Beside the service hatch of a 10 t workshop cart, a fixed piece of deck is needed on the left and on the right, 100 a year in all, to carry a load's foot of 37 kN on 100 × 100 mm over webs at most 160 mm apart. Measured from the cart's centreline and the outer face of its end skirt, the side skirt's outer face lies at 1,245 mm, with the skirts' corner bevelled by 70 mm, the hatch's side at 563.5 mm, the end of a welded edge bar at 565 mm, and the flange that also carries the next deck sheet from 1,135 to 1,210 mm along the cart. An M24 lifting boss touches the deck's underside 1,077.5 mm out and 1,102.5 mm along, and a 29 mm plug head must drop in over it.

The foot sets the thickness. A 10 mm plate, continuous over webs with 150 mm between them, bends with 550 N m under the foot. Shared along about 165 mm, that makes about 200 MPa, 15% below the yield point of S235, so S235 will do.

The sheet is 685 × 1,180 mm. It stands 5 mm proud of the skirts, and its outer corner is bevelled by 70 mm to follow them. The inner edge runs straight at 565 mm, which meets the edge bar and leaves the hatch 1.5 mm of gap. The far edge ends 1,175 mm from the skirt's face, about the middle of the flange, so both sheets have a seat there and the seam has steel under it.

A 30 mm hole clears the plug's head and gives access to the boss's thread.

Laser cutting makes the whole outline in one step. Nothing is countersunk or bent, so the same piece turned over serves the other side.

The model, in CadQuery:

```python
"""Deck wing. Beside the near hatch; the left one is the right one turned over.

X runs from the cart's centreline, Y from the sheet's outer edge, 5 mm outside the end skirt's face; the underside is at z = 0.
The constants that give places along the cart count from its middle.
"""

import cadquery as cq

WIDTH = 2500
LENGTH = 4500
PLATE = 10
CORNER = 70  # bevel of the four corners, in plan
DECK_SEAMS = (-1070, 650)  # on cross beams
HATCH_X = 565
WHEELBASE = 3000
DRIVE_Y, CASTER_Y = -WHEELBASE / 2, WHEELBASE / 2
WHEEL_BAY, BAY, CASTER_BAY, AXLE_SETBACK = 620, 575, 710, 230  # between the backs of cross beams; first beam to drive axle
CROSS_Y = [DRIVE_Y - AXLE_SETBACK, *(DRIVE_Y - AXLE_SETBACK + WHEEL_BAY + k * BAY for k in range(4)), CASTER_Y - CASTER_BAY / 2, CASTER_Y + CASTER_BAY / 2]
CORNER_STRINGER_X = 1040
LIFT_BOSS = 65
LIFT_HOLE = 30

start, end = -LENGTH / 2, DECK_SEAMS[0]

wing = (
    cq.Workplane("XY")
    .polyline([
        (HATCH_X, 0),
        (WIDTH / 2 - CORNER, 0),
        (WIDTH / 2, CORNER),
        (WIDTH / 2, end - start),
        (HATCH_X, end - start),
    ])
    .close()
    .moveTo(CORNER_STRINGER_X + (PLATE + LIFT_BOSS) / 2, CROSS_Y[1] - LIFT_BOSS / 2 - start)
    .circle(LIFT_HOLE / 2)  # over the lifting boss
    .extrude(PLATE)
)

result = wing
```
